- Right wall of a mobile robot's battery bay. Datum: floor under the drive axle's middle; x outward, y rearward, z up. Inner face x 143.
- Deck, 480 N: underside z 351, M6 at x 165, y −172 and 162; panel below, M3 at y 45, 85, 125.
- Wheel bracket outside, M6 (y, z): (−80, 100), (−80, 122), (−52, 122), (85, 122).
- Bulkheads inside: M6 at y ±134, z 130 and 220. Their shelves' tops: z 103; castor screws on a 48 square round (89, −189); M6 at (160, 195).
- Inside, M4: electronics y −60, 60, 170, z 261; scanner bridge y −189, −141, z 336.
- Scanner's view: open ahead of y −82, z 260 to 308.
- Battery drawer enters from behind, underside z 28.
- Vertical M8 jack with a 13 mm hexagon leg below, at (174, 168), nut seat z 136, 360 N.
- Outside: motor board 150 x 76 round (0, 217), M3 on 141 x 67, needing air; speaker (−175, 195), 47 mm hole, M3 on a 42 square; aerial (−62, 300), 6 mm thread; 30 mm cable holes (60, 305), (140, 305); cable ties (−5, 280), (90, 280).
- 1,000 yearly.

Nearly everything in the base bolts to this wall, so its holes should come from one cut. It is 3 mm mild steel, cut by laser, folded and zinc plated.

The top flange turns outward under the deck and holds pressed-in M6 nuts. The front foot turns inward over the castor shelf, and the rear foot turns outward. At the bottom a 20 mm sill carries the drawer. It falls 1 degree to the rear, so the drawer enters with about 4 mm to spare, and the rear edges flare 20 degrees to lead it in.

A deep notch at the front keeps the scanner's view open, while the arm above it still reaches the deck's front screw.

The jack's tab is cut and bent out of the wall itself. The window that it leaves lets air to the motor board. With 360 N about 28 mm from the wall, the 40 mm wide tab sees 360 × 28 / (40 × 3²/6) = 168 MPa, below the steel's 235.

CAD program (CadQuery, mm):

```python
"""Right side wall. It is drawn with x outward and mirrored at the end, so the finished part lies at negative x."""

import math
import cadquery as cq

SIDES = (1, -1)  # left, right
FRONT, REAR = -1, 1
CLEAR = {2: 2.4, 2.5: 2.9, 3: 3.4, 4: 4.5, 5: 5.5, 6: 6.6}  # clearance holes, by thread
WIDE = {3: 3.8, 4: 5.2, 5: 6.2, 6: 7.2}  # the same across bends
SINK = {3: 6.72, 4: 8.96, 5: 11.2, 6: 13.44}  # ISO 10642 heads
CLINCH = {3: 4.2, 4: 5.4, 5: 6.4, 6: 8.7, 8: 10.5}  # holes for clinch nuts; a clinch stud's hole has the size of its thread
STANDOFF = {3: 4.2, 4: 7.1}  # holes for clinch standoffs
DECK_Z = 359
SLOT_Z = (259.5, 308)
SLOT_BACK = -90
DECK_T = 8
DECK_SCREW_X, DECK_SCREW_Y = 165, (-172, 162)
WELL_STUDS = [(-80, 100), *[(y, 122) for y in (-80, -52, 85)]]
FRAME_T = 3
WALL_X = 143
WALL_END = {FRONT: -222, REAR: 203}
FLARE, FLARE_L, FLARE_Z = 20, 18, ((42, 96), (116, 300))  # lead-ins for the drawer: the wall's rear edges turn out
PAN_Z = 28
SKI_Y = -113
SILL_W, SILL_FALL = 20, 1  # the sills fall to the rear, so the drawer enters with 4 to spare, and its nose comes up to height only as it goes home
BULKHEAD_Y = 116
BULKHEAD_SCREW_Y = 134
BULKHEAD_SCREW_Z = (130, 220)
CASTOR_AT = {FRONT: (89, -189), REAR: (106, 180)}  # (x, y) of the middle of each castor's screws
CASTOR_H = 100
CASTOR_HOLES = (48, 48)
WING, WING_SCREW = [(190, 138, 4), (190, 186, 5), (172, WALL_END[REAR])], (160, 195)  # where the rear castors' shelf bears under a wall's foot
TOE_X, TOE_Y = 102, -152  # the wall's front foot, which turns in over the front castors' shelf
JACK_AT, JACK_TAB, JACK_TAB_Z, JACK_WINDOW_TOP = (174, 168), (44, 40), 136, 215
JACK_THREAD = (8, 48)
JACK_GUIDE = 16
SHELF_SCREWS = [(y, 261) for y in (-60, 60, 170)]
GROMMET, GROMMET_Z, GROMMET_Y = (30, 24, 34), 305, {1: (-20, 140), -1: (60, 140)}
SPEAKER_AT, SPEAKER, SPEAKER_HOLES, AERIAL_AT = (-175, 195), 52, 42, (-62, 300)
WALL_TIES = [(90, 280), (-5, 280)]
BRIDGE_SCREWS = [(-189, 336), (-141, 336)]
PANEL_SCREWS = [(DECK_SCREW_X, y) for y in (45, 85, 125)]
MOTOR_BOARD = (150, 76)
MOTOR_BOARD_Z = 217
BOARD_EDGE = 4.5


def sin(degrees):
    return math.sin(math.radians(degrees))


def cos(degrees):
    return math.cos(math.radians(degrees))


def across(axis, span):
    """The workplane square to an axis, at the end of the span from which an extrusion fills it. Points are (y, z) for "X", (x, z) for "Y", (x, y) for "Z"; a Plane stands for itself."""
    if axis == "Y":
        return cq.Workplane("XZ", origin=(0, max(span), 0))
    plane = "YZ" if axis == "X" else "XY" if axis == "Z" else axis
    return cq.Workplane(plane).workplane(offset=min(span))


def outline(points):
    """A polygon; a third number rounds that corner."""
    turn = sum(a[0] * b[1] - a[1] * b[0] for a, b in zip(points, [*points[1:], points[0]]))
    corners = [p[:2] for p in (points if turn > 0 else points[::-1])]
    sketch = cq.Sketch().polygon([*corners, corners[0]]).reset()
    for p in points:
        if len(p) > 2 and p[2]:
            corner = cq.selectors.NearestToPointSelector((p[0], p[1], 0))
            sketch = sketch.vertices(corner).fillet(p[2]).reset()
    return sketch


def grid(du, dv, at=(0, 0)):
    return [(at[0] + i * du / 2, at[1] + j * dv / 2) for i in SIDES for j in SIDES]


def prism(axis, points, span):
    """An outline extruded between two places along the axis."""
    return across(axis, span).placeSketch(outline(points)).extrude(max(span) - min(span))


def shifted(line, t):
    """An open line moved t to its left, with its corner radii."""
    points = [cq.Vector(p[0], p[1], 0) for p in line]
    ways = [(b - a).normalized() for a, b in zip(points, points[1:])]
    out = []
    for p, given, a, b in zip(points, line, [ways[0], *ways], [*ways, ways[-1]]):
        q = p + cq.Vector(0, 0, 1).cross(a + b) * (t / (1 + a.dot(b)))
        out.append((q.x, q.y, given[2] - t * math.copysign(1, a.cross(b).z)) if len(given) > 2 else (q.x, q.y))
    return out


def fold(axis, line, t, span):
    """Sheet folded along a line of corner points, with the metal on the line's left (on its right if t is negative). Inside radius: one thickness."""
    face = [line[0]]
    for a, b, c in zip(line, line[1:], line[2:]):
        turn = (b[0] - a[0]) * (c[1] - b[1]) - (b[1] - a[1]) * (c[0] - b[0])
        face.append((*b, abs(t) * (2 if turn * t > 0 else 1)))
    face.append(line[-1])
    return prism(axis, face + shifted(face, t)[::-1], span)


side = -1

t, top, foot = FRAME_T, DECK_Z - DECK_T, CASTOR_H + FRAME_T
web, throat, front, rear = (WALL_X, WALL_X + t), SLOT_BACK + 8, WALL_END[FRONT], WALL_END[REAR]
sill = cq.Plane(origin=(0, SKI_Y + 1, PAN_Z), xDir=(1, 0, 0), normal=(0, -cos(SILL_FALL), sin(SILL_FALL)))
run, tab = [SKI_Y + 1 + s * BULKHEAD_Y for s in SIDES], [JACK_AT[1] - s * JACK_TAB[1] / 2 for s in SIDES]
hem = [sill.toWorldCoords((0, 12, w)).toTuple()[1:] for w in run]

wall = prism("X", [*hem, (hem[1][0], foot + 9, 5), (rear, foot + 9), (rear, top - 9, 5), (front, top - 9, 3), (front, SLOT_Z[1] + 5, 3),
                   (throat, SLOT_Z[1] + 5, 5), (throat, SLOT_Z[0] - 10, 5), (front, SLOT_Z[0] - 10, 10), (front, foot + 9), (hem[0][0], foot + 9, 5)], web)
wall = wall.union(fold(sill, [(WALL_X, 12), (WALL_X, 0), (WALL_X - SILL_W, 0)], t, run))
for y, span in zip((BULKHEAD_Y + t, rear + t), FLARE_Z):
    wall = wall.union(fold("Z", [(WALL_X, y - 10), (WALL_X, y), (WALL_X + FLARE_L * sin(FLARE), y + FLARE_L * cos(FLARE))], -t, span))

# top flange, under the deck
wall = (
    wall.union(fold("Y", [(WALL_X, top - 12), (WALL_X, top), (DECK_SCREW_X + 12, top)], -t, (DECK_SCREW_Y[0] - 12, DECK_SCREW_Y[1] + 10)))
    .copyWorkplane(cq.Workplane("XY", origin=(0, 0, top)))
    .pushPoints([(DECK_SCREW_X, y) for y in DECK_SCREW_Y]).hole(CLINCH[6], t)
    .pushPoints(PANEL_SCREWS).cskHole(CLEAR[3], SINK[3], 90, t)
)

# feet
wall = (
    wall.union(fold("Y", [(web[1], foot + 12), (web[1], foot), (TOE_X, foot)], -t, (front, TOE_Y)))
    .union(fold("Y", [(WALL_X, foot + 12), (WALL_X, foot), (WING_SCREW[0], foot)], t, (WING[0][1], rear)))
    .union(prism("Z", [(WING_SCREW[0], WING[0][1]), *WING, (WING_SCREW[0], rear)], (foot, foot + t)))
    .copyWorkplane(cq.Workplane("XY", origin=(0, 0, foot + t)))
    .pushPoints([*grid(*CASTOR_HOLES, CASTOR_AT[FRONT]), WING_SCREW]).hole(WIDE[6], t)
    .pushPoints([JACK_AT]).hole(JACK_GUIDE, t)
)

# jack tab, bent out of its window
window = (JACK_TAB_Z - 2 * t, JACK_WINDOW_TOP)
wall = (
    wall.cut(
        cq.Workplane("YZ", origin=(WALL_X, JACK_AT[1], sum(window) / 2))
        .rect(JACK_TAB[1] + 2 * t, window[1] - window[0])
        .extrude(t)
        .edges("|X").fillet(t / 2)
    )
    .union(fold("Y", [(WALL_X, JACK_TAB_Z - 2 * t), (WALL_X, JACK_TAB_Z + t), (WALL_X + JACK_TAB[0], JACK_TAB_Z + t)], -t, tab))
    .copyWorkplane(cq.Workplane("XY", origin=(0, 0, JACK_TAB_Z + t)))
    .pushPoints([JACK_AT]).hole(CLINCH[JACK_THREAD[0]], t)
)

# holes in the web
wall = (
    wall.copyWorkplane(cq.Workplane("YZ", origin=(web[1], 0, 0)))
    .pushPoints([(end * BULKHEAD_SCREW_Y, z) for end in (FRONT, REAR) for z in BULKHEAD_SCREW_Z]).hole(WIDE[6], t)
    .pushPoints(SHELF_SCREWS).hole(WIDE[4], t)
    .pushPoints(BRIDGE_SCREWS).hole(CLEAR[4], t)
    .pushPoints(WELL_STUDS).hole(6, t)
    .pushPoints(grid(MOTOR_BOARD[0] - 2 * BOARD_EDGE, MOTOR_BOARD[1] - 2 * BOARD_EDGE, (0, MOTOR_BOARD_Z))).hole(STANDOFF[3], t)
    .pushPoints([(y, GROMMET_Z) for y in GROMMET_Y[side]]).hole(GROMMET[0], t)
    .pushPoints([SPEAKER_AT]).hole(SPEAKER - 5, t)
    .pushPoints(grid(SPEAKER_HOLES, SPEAKER_HOLES, SPEAKER_AT)).hole(3, t)
    .pushPoints([AERIAL_AT]).hole(CLEAR[6], t)
    # two slots with a bridge between them for each cable tie
    .pushPoints([(y, z + s * 5) for y, z in WALL_TIES for s in SIDES]).slot2D(7, 4).cutBlind(-t)
)

result = wall.mirror("YZ")
```
